This upright carries the left side of the driver's station on a stand-on cart; 60 are needed a year. Heights are from the floor. It stands against the rear face of a steel cross plate that reaches from 180 to 614 mm, and carries a 20 mm platform pin, turned 0.04 mm under size, crossing at 260 mm, 30 mm behind that face, and running on through the right post, 407 mm away between centres; an 8 mm steering shelf on its inner side, top at 1,022 mm; a grab handle of 20 mm tube entering from the rear at 738 and 1,107 mm; and a pedal bracket on its outer side with M8 bolts at 390 and 460 mm. A driver on the platform's edge pulls the pin rearward with up to 9.4 kN, and may pull the handle with 1,000 N. It lives outdoors, and a ribbed plastic plug closes its top at 1,270 mm.

The post must resist bending both ways, offer flat sides for plate and shelf, and put the pin 30 mm off the cross plate. A 60 x 60 x 4 square tube does all three, with the pin on its centre line. It is sawn to 1,090 mm from S235, which welds easily, then drilled, welded in and painted. Welding moves the posts by more than the pin's 0.04 mm of play, so the pin's holes are first drilled to 18 mm, then bored to 20 mm in line through both posts after welding, and masked from the paint.

A 1,000 N pull at the upper handle end bends it above the cross plate with 1,000 × 493 = 493 N m. On 14,500 mm³ that is 34 MPa. If one wall takes the whole pin load, it bears 9,400 / (20 × 4) = 118 MPa, which S235 stands.

The handle's holes are 20.5 mm and go through the rear wall only, so the tube ends butt on the inside of the front wall and are welded where they enter. Four millimetres hold barely three M8 threads, so the pedal's holes are 11 mm, for blind rivet nuts.

The model, in CadQuery:

```python
"""Left post."""

import cadquery as cq

RIVET_NUT = {5: (7, 10, 1, 12, 5.5), 8: (11, 16, 1.5, 19, 8)}  # hole, head, its height, length under it, thread
POST = 60
POST_WALL = 4
POST_Z = (180, 1270)
PLATFORM_Z = 260
PLATFORM_PIN = 20
HANDLE_Z = (738, 1107)
SMALL_TUBE = 20
PEDAL_Z = 440
PEDAL_BRACKET_HOLES = [(0, PEDAL_Z + z) for z in (-50, 20)]


def make_box_section(w, h, wall, length):
    """It stands on the XY plane, centred in x and y."""
    outer = cq.Workplane("XY").rect(w, h).extrude(length).edges("|Z").fillet(2 * wall)
    inner = cq.Workplane("XY").rect(w - 2 * wall, h - 2 * wall).extrude(length).edges("|Z").fillet(wall)
    return outer.cut(inner)


column = make_box_section(POST, POST, POST_WALL, POST_Z[1] - POST_Z[0]).translate((0, 0, POST_Z[0]))

platform_pin = cq.Workplane("XZ").center(0, PLATFORM_Z).circle(PLATFORM_PIN / 2).extrude(POST / 2, both=True)

handle_holes = (
    cq.Workplane("YZ", origin=(POST / 2, 0, 0))
    .pushPoints([(0, z) for z in HANDLE_Z])
    .circle((SMALL_TUBE + 0.5) / 2)
    .extrude(-POST_WALL)
)

pedal_holes = (
    cq.Workplane("XZ", origin=(0, -POST / 2, 0))
    .pushPoints(PEDAL_BRACKET_HOLES)
    .circle(RIVET_NUT[8][0] / 2)
    .extrude(-POST_WALL)
)

result = column.cut(platform_pin).cut(handle_holes).cut(pedal_holes)
```
